A floor profiling robot has two driven measuring discs, each on a live shaft, so 50 shafts a year. Measured from the housing's outer face, the two 12 × 28 × 8 mm bearings start 16 and 44 mm inside, and an M12 × 1 lock nut 4 mm high draws their inner rings together against a 20 mm long spacer between them. A motor gear with 34 teeth, module 1, meshes between 4 and 12 mm inside, on an axis 34 mm away; it brings 2.1 N m at most. A cover with a 29 mm hole closes the housing.

The 6 mm thick disc has a 10 mm bore and three M4 clearance holes on a 19 mm circle, and its inner face sits 22 mm outside the housing. It carries 85 N and has to run true within a few hundredths of a millimetre.

True running decides the build. Gear, bearing seats and disc spigot are one piece of 303 stainless, so no key or press fit adds error. It is turned from both ends and the gear is hobbed on it. Bearing seats and the 10 mm spigot are then ground between centres, for which the spigot's end has a 60° centre hole and the threaded end still needs one.

The gear is 8 mm wide with 34 teeth, for a 1:1 mesh at 34 mm. Its teeth carry 2.1 N m/17 mm = 124 N. Outside it a 28 mm hub passes the cover with 0.5 mm all round and gives the disc a broad face. The spigot is 5 mm long, so it ends inside the 6 mm disc.

Bending peaks at the outer bearing's centre, 45 mm from the disc's middle and 12 mm from the gear's: about 85 × 45 + 124 × 12 = 5,313 N mm. On 12 mm that is 5,313/170 = 31 MPa.

The part in build123d (millimetres):

```python
"""Hub shaft."""

import math
from dataclasses import dataclass
from build123d import *

FACES = {"+X": (1, 0, 0), "-X": (-1, 0, 0), "+Y": (0, 1, 0), "-Y": (0, -1, 0), "+Z": (0, 0, 1), "-Z": (0, 0, -1)}
COARSE = {3: 0.5, 4: 0.7, 5: 0.8, 6: 1, 8: 1.25, 10: 1.5}
CLEARANCE = {3: 3.4, 4: 4.5, 5: 5.5, 6: 6.6, 8: 9}  # ISO 273 medium
COUNTERBORE = {3: 6.5, 4: 8, 5: 10, 6: 11, 8: 15}
COUNTERSINK = 2.24  # head of ISO 10642, in diameters
LEAD_IN = 0.5
REAMER_STOCK, REAMER_ROOM = 0.2, 1


@dataclass
class Holes:
    """Like holes that enter a piece from one side; 'at' holds the middles of their mouths."""
    kind: str  # drilled, clear, counterbored, countersunk, tapped, reamed or bored
    size: float  # the hole's diameter, or the screw's
    face: str
    at: list
    depth: float
    blind: bool = False
    sink: float = 0  # depth of the counterbore
    fine: float = 0  # pitch, where it is not the coarse one

    @property
    def pitch(self):
        return self.fine or COARSE[self.size]

    @property
    def drill(self):
        """Diameter and depth of the drilled hole."""
        if self.kind == "tapped":
            return round(self.size - self.pitch + 0.01, 1), self.depth + 3 * self.pitch * self.blind
        if self.kind == "reamed":
            return self.size - REAMER_STOCK, self.depth + REAMER_ROOM * self.blind
        return (self.size if self.kind in ("drilled", "bored") else CLEARANCE[self.size]), self.depth

    @property
    def wall(self):
        """Radius and height along the wall, from the mouth down."""
        r, (core, bottom) = self.size / 2, self.drill
        core /= 2
        if self.kind == "counterbored":
            wide = COUNTERBORE[self.size] / 2
            mouth = [(wide, 0), (wide, -self.sink), (core, -self.sink)]
        elif self.kind == "countersunk":
            mouth = [(r * COUNTERSINK, 0), (core, core - r * COUNTERSINK)]
        elif self.kind in ("reamed", "bored"):
            lead = LEAD_IN if self.size > 8 else 0.3
            mouth = [(r + lead, 0), (r, -lead)]
        else:
            mouth = [(r if self.kind == "tapped" else core, 0)]
        if self.kind not in ("tapped", "reamed"):
            return mouth + [(core, -bottom)]
        return mouth + [(r, -self.depth)] + [(core, -self.depth), (core, -bottom)] * self.blind


@dataclass
class Turned:
    """A piece that is round about z. Outlines are (radius, z[, corner radius]) with z rising."""
    outside: list
    inside: list = ()
    grooves: list = ()  # (root diameter, from, to)
    threads: list = ()  # (diameter, pitch, tip, end)
    holes: list = ()


def stepped(start, *steps, edge=LEAD_IN, bore=False):
    """The outline of a row of steps (diameter, length[, chamfer]) with its outer corners chamfered."""
    way, points, z = -1 if bore else 1, [], start
    sizes = [-math.inf, *(way * step[0] for step in steps), -math.inf]
    for k, (d, length, *own) in enumerate(steps):
        r, c = d / 2, own[0] if own else edge
        points += [(r - way * c, z), (r, z + c)] if c and sizes[k] < way * d - 2 * c else [(r, z)]
        z += length
        points += [(r, z - c), (r - way * c, z)] if c and sizes[k + 2] < way * d - 2 * c else [(r, z)]
    return points


def oblong(x0, x1, y0, y1, radius=0):
    return [(x0, y0, radius), (x1, y0, radius), (x1, y1, radius), (x0, y1, radius)]


def on_circle(diameter, count, first=0):
    turns = [math.radians(first + 360 * k / count) for k in range(count)]
    return [(diameter / 2 * math.cos(a), diameter / 2 * math.sin(a)) for a in turns]


HUB_D, HUB_OUT = 28, 22  # the hub between its block and the disc
BEARING_6001 = (12, 28, 8)
SEAT_LIP = 3  # from a bore's mouth to its first bearing
LOCK_NUT_H = 4
MODULE, GEAR_TEETH, GEAR_W, BACKLASH = 1, 34, 8, 0.1
GEAR_D = MODULE * (GEAR_TEETH + 2)
GEAR_IN = 4
GEAR_ROOM_DEPTH = 13
HUB_SPACER_L = 20
HUB_SHOULDER = GEAR_ROOM_DEPTH + SEAT_LIP
HUB_SEAT_DEPTH = HUB_SHOULDER + 2 * BEARING_6001[2] + HUB_SPACER_L
HUB_THREAD_END = HUB_SEAT_DEPTH + LOCK_NUT_H + 2
SPIGOT_D, SPIGOT_L, DISC_PCD = 10, 5, 19  # the spigot centres the disc: H6/h6, ground true to the bearing seats
SPIGOT_CENTRE_D = 2  # centre hole of 60 degrees for grinding
HUB_DISC_HOLES = Holes("tapped", 4, "+Z", [(x, y, HUB_OUT) for x, y in on_circle(DISC_PCD, 3, 90)], 11.5, blind=True)
HUB_SHAFT = Turned(
    stepped(-HUB_THREAD_END, (BEARING_6001[0], HUB_THREAD_END - HUB_SHOULDER, 0.8), (16, HUB_SHOULDER - GEAR_IN - GEAR_W), (GEAR_D, GEAR_W), (HUB_D, GEAR_IN + HUB_OUT), (SPIGOT_D, SPIGOT_L)),
    grooves=[(10.4, -HUB_SEAT_DEPTH - 0.5, -HUB_SEAT_DEPTH + 1.5)], threads=[(12, 1, -HUB_THREAD_END, -HUB_SEAT_DEPTH - 0.5)], holes=[HUB_DISC_HOLES])


def on(face, at=(0, 0, 0)):
    """The place at a point, with z along a face's normal."""
    return Plane(at, x_dir=(0, 1, 0) if face[1] == "X" else (1, 0, 0), z_dir=FACES[face]).location


def outline(corners, plane=Plane.XY):
    """A sketch through corners (x, y[, radius])."""
    points = [c[:2] for c in corners]
    if sum(a[0] * b[1] - a[1] * b[0] for a, b in zip(points, points[1:] + points[:1])) < 0:
        points.reverse()
    with BuildSketch(plane) as sketch:
        Polygon(*points, align=None)
        for x, y, *radius in corners:
            if radius and radius[0]:
                fillet(sketch.vertices().sort_by_distance((x, y, 0))[0], radius[0])
    return sketch.sketch


def spin(corners, mode=Mode.ADD):
    """Revolves corners (radius, z[, corner radius]) about z."""
    return revolve(outline(corners, Plane.XZ), Axis.Z, mode=mode)


def drill(*tables):
    for holes in tables:
        cutter = spin([(0, 0), *holes.wall, (0, holes.wall[-1][1])], Mode.PRIVATE)
        with Locations(*[on(holes.face, at) for at in holes.at]):
            add(cutter, mode=Mode.SUBTRACT)


def turn(sizes):
    """The round body of a turned piece, with its grooves and holes."""
    spin([*sizes.outside, *(sizes.inside[::-1] or [(0, sizes.outside[-1][1]), (0, sizes.outside[0][1])])])
    for root, z0, z1 in sizes.grooves:
        spin(oblong(0, root / 2, z0, z1) if sizes.inside else oblong(root / 2, root, z0, z1), Mode.SUBTRACT)
    drill(*sizes.holes)


def tooth_gaps(teeth, z):
    """The gaps of an involute spur gear with a pressure angle of 20 degrees; a tooth stands on +x."""
    pitch = MODULE * teeth / 2
    base, root, tip = pitch * math.cos(math.radians(20)), pitch - 1.25 * MODULE, pitch + 1.2 * MODULE
    roll = lambda r: math.tan(math.acos(base / r)) - math.acos(base / r)
    half = lambda r: (math.pi * MODULE + BACKLASH) / (4 * pitch) + roll(max(r, base)) - roll(pitch)
    low = max(root, base)
    flank = [(r * math.cos(half(r)), r * math.sin(half(r))) for r in (low + (tip - low) * k / 4 for k in range(5))]
    foot = [(root * math.cos(half(root)), root * math.sin(half(root)))] * (root < base)
    with BuildSketch(Plane.XY.offset(z), mode=Mode.PRIVATE) as gaps:
        with BuildLine():
            Spline(flank)
            Spline([(x, -y) for x, y in flank])
            Line(flank[-1], (flank[-1][0], -flank[-1][1]))
            Polyline(flank[0], *foot, *[(x, -y) for x, y in foot + flank[:1]])
        gap = make_face(mode=Mode.PRIVATE)
        with PolarLocations(0, teeth, 180 / teeth):
            add(gap)
    return gaps.sketch


with BuildPart() as shaft:
    turn(HUB_SHAFT)
    extrude(tooth_gaps(GEAR_TEETH, -GEAR_IN - GEAR_W), GEAR_W, dir=(0, 0, 1), mode=Mode.SUBTRACT)
    with Locations((0, 0, HUB_OUT + SPIGOT_L)):
        Cone(0, SPIGOT_CENTRE_D / 2, SPIGOT_CENTRE_D / 2 / math.tan(math.radians(30)), align=(Align.CENTER, Align.CENTER, Align.MAX), mode=Mode.SUBTRACT)

result = shaft.part
```
